In the wrist of a prosthetic hand, a flanged bush lies in a round plate. This part holds the bush down and carries the electrical connector above it. Heights count from the top of the bush's flange.

- Plate: inside thread M28 × 1 from 1.4 to 7.1 mm. Nothing may stand above 7.1 mm except the connector.
- Bush flange: 26 mm across, to be held at its rim.
- Inside that rim a head of 23.8 mm turns, up to 2.6 mm high. It must run free.
- Connector: a 10 mm body, dropped in from above on the axis. The underside of its flange lies at 6.9 mm. Two M2 screws hold it, opposite each other on a 7 mm radius.
- The connector's side outlet must point within 25° of a given direction, wherever the thread comes tight.
- Bearing loads pass from head to flange to plate, not through this part.
- Quantity: 250 a year, as light as is sensible.

This is a threaded cap with a hollow underneath. A nose of 25.9 mm outside and 24.2 mm bore presses on the outer 0.85 mm of the bush's flange and clears the turning head by 0.2 mm. The hollow ends at 3.1 mm, half a millimetre above the head.

Above it the roof is 3.8 mm thick, enough thread for M2 screws, and its top lies at 6.9 mm as the connector's seat. A 10.1 mm bore centres the connector.

The thread may stop at any angle, so the roof has eight M2 holes instead of two. They are 45° apart, and the outlet is never more than 22.5° off. Two further holes of 2.5 mm take a pin spanner, which needs no height.

With the bearing load kept off it, aluminium 7075 is strong enough and light. Nose, thread and bores are turned in one chucking, and the small holes are drilled in a jig.

CAD program (build123d, mm):

```python
"""Bearing nut. The top of the bush's flange, from which the brief counts heights, lies at z = 24.4."""

import math
from build123d import *

HIGH = (Align.CENTER, Align.CENTER, Align.MAX)
M2_SCREW = (2, 2.2, 4.5)
RACE_TOP = 16.2
DISC_T = 2
WRIST_FLANGE_D = 26
BEARING_W = 6.2
PLATE_TOP = 31.5
NUT_THREAD = 28
NUT_BORE = 24.2
NUT_CEILING = 27.5
NUT_PIN_R = 10
NUT_PIN_D = 2.5
NUT_RELIEF = 1.6
COAX_D = 10
COAX_SCREW_R = 7
COAX_TURN, COAX_HOLES = 195, 8  # the way of its outlet; however the nut stands, two of its holes set that within 23 degrees


def polar(r, angle):
    return r * math.cos(math.radians(angle)), r * math.sin(math.radians(angle))


def spun(points):
    """The face of a turned piece's half section, from (diameter, z) points, ready to revolve about z."""
    return Face(Wire.make_polygon([(d / 2, 0, z) for d, z in points]))


def tapped(diameter, depth):
    """Cuts a hole at each current location, which lies on the face and looks out of it."""
    Cylinder(diameter / 2, depth, align=HIGH, mode=Mode.SUBTRACT)


BEARING_Z = RACE_TOP + DISC_T
NUT_Z, NUT_TOP = BEARING_Z + BEARING_W, PLATE_TOP - 0.2
COAX_SEAT = COAX_D + 0.1
COAX_THREADS = [polar(COAX_SCREW_R, COAX_TURN + 360 * k / COAX_HOLES) for k in range(COAX_HOLES)]


def nut_profile():
    nose, start = WRIST_FLANGE_D - 0.1, NUT_Z + NUT_RELIEF
    return [(NUT_BORE, NUT_Z), (nose, NUT_Z), (nose, start - 0.3), (NUT_THREAD - 1.3, start - 0.3), (NUT_THREAD, start + 0.35), (NUT_THREAD, NUT_TOP - 0.65), (NUT_THREAD - 1.3, NUT_TOP),
            (COAX_SEAT, NUT_TOP), (COAX_SEAT, NUT_CEILING), (NUT_BORE, NUT_CEILING)]


with BuildPart() as nut:
    revolve(spun(nut_profile()), Axis.Z)
    with Locations(*[(*at, NUT_TOP) for at in COAX_THREADS]):
        tapped(M2_SCREW[0], NUT_TOP - NUT_CEILING)
    with Locations((-NUT_PIN_R, 0, NUT_TOP), (NUT_PIN_R, 0, NUT_TOP)):  # for a pin spanner
        tapped(NUT_PIN_D, NUT_TOP - NUT_CEILING)

result = nut.part
```
